To open a car's fuel flap, an air cylinder pushes a suction cup against it and the robot pulls. The part wanted here carries the cup on the cylinder's rod and brings it vacuum.

- Rod: an M8 stud, 20 mm long from its shoulder, with a 4 mm high lock nut on it.
- Cup: its stem has a G1/8 thread 7.5 mm long and a central air hole. It must seat 88 mm ahead of the rod's shoulder, so that the drawn-in cup stays out of the cap gripper's way.
- Vacuum arrives through an elbow with a 4 mm long M5 thread, from the side. The elbow and the cup's stem go in with locking sealant, which closes their threads.
- Vacuum must not leak along the rod.
- Push: 63 N. Stroke: 100 mm.
- Outdoors, petrol vapour. 100 a year.

At 63 N strength hardly matters, so the holder is the simplest thing that joins two threads: 16 mm aluminium bar, 82 mm long, drilled and tapped from both ends. The bar's own outside needs no turning. The lock nut stands 2 mm ahead of the rod's shoulder, tight against the bar, which brings the cup's seat to 2 + 4 + 82 = 88 mm, and the nut allows a small adjustment.

The rear M8 thread is 21 mm deep, so the stud does not bottom. The front takes the G1/8 stem, and a 4 mm air way runs on to 36 mm from that end.

The M5 hole enters from the side 32 mm behind the front face. It is drilled 5.5 mm deep, just enough for the drill's point to open into the air way. About 18 mm of solid metal remains between the air way and the rod's hole, so no seal is needed there. The elbow stands on the round bar, where a flat seal would leak, so the sealant in its thread does the sealing.

CAD program (CadQuery, mm):

```python
"""Cup holder. Its rear face lies on z = 0, 6 mm ahead of the rod's shoulder; the cup seats on its front face, toward +z."""

import cadquery as cq

Y = cq.Vector(0, 1, 0)
Z = cq.Vector(0, 0, 1)
PITCH = {3: 0.5, 4: 0.7, 5: 0.8, 6: 1, 8: 1.25, 10: 1.5, 12: 1.75}
G18 = 9.73
G18_PITCH = 0.907


def drilled(at, along, d, depth, tap=0, thread=0):
    """The room that a drilled hole takes, its thread at the major diameter."""
    r = d / 2
    if tap:
        side = [(tap / 2, -0.5), (tap / 2, thread), (r, thread)]
    else:
        side = [(r, -0.5)]
    outline = [(0, -0.5), *side, (r, depth), (0, depth + 0.6 * r)]
    cutter = cq.Workplane("XZ").polyline(outline).close().revolve(360, (0, 0), (0, 1))
    place = cq.Location(cq.Plane(origin=at, xDir=(1, 0, 0), normal=along))
    return cq.Workplane(obj=cutter.val().moved(place))


def tapped(at, along, m, length, pitch=None, depth=None):
    pitch = pitch or PITCH[m]
    core = round((m - pitch) * 20) / 20
    return drilled(at, along, core, depth or length + 3 * pitch, m, length)


HOLDER_L = 82


def make_cup_holder():
    holder = (
        cq.Workplane("XY")
        .circle(8)
        .extrude(HOLDER_L)
        .faces("<Z").edges().chamfer(1)
        .faces(">Z").edges().chamfer(0.5)
    )
    return (
        holder
        .cut(tapped((0, 0, 0), Z, 8, 21))
        .cut(tapped((0, 0, HOLDER_L), -Z, G18, 10, pitch=G18_PITCH, depth=13))
        .cut(drilled((0, 0, HOLDER_L), -Z, 4, 36))
        .cut(tapped((0, 8, HOLDER_L - 32), -Y, 5, 4.2, depth=5.5))  # the drill's point opens into the air way
    )


result = make_cup_holder()
```
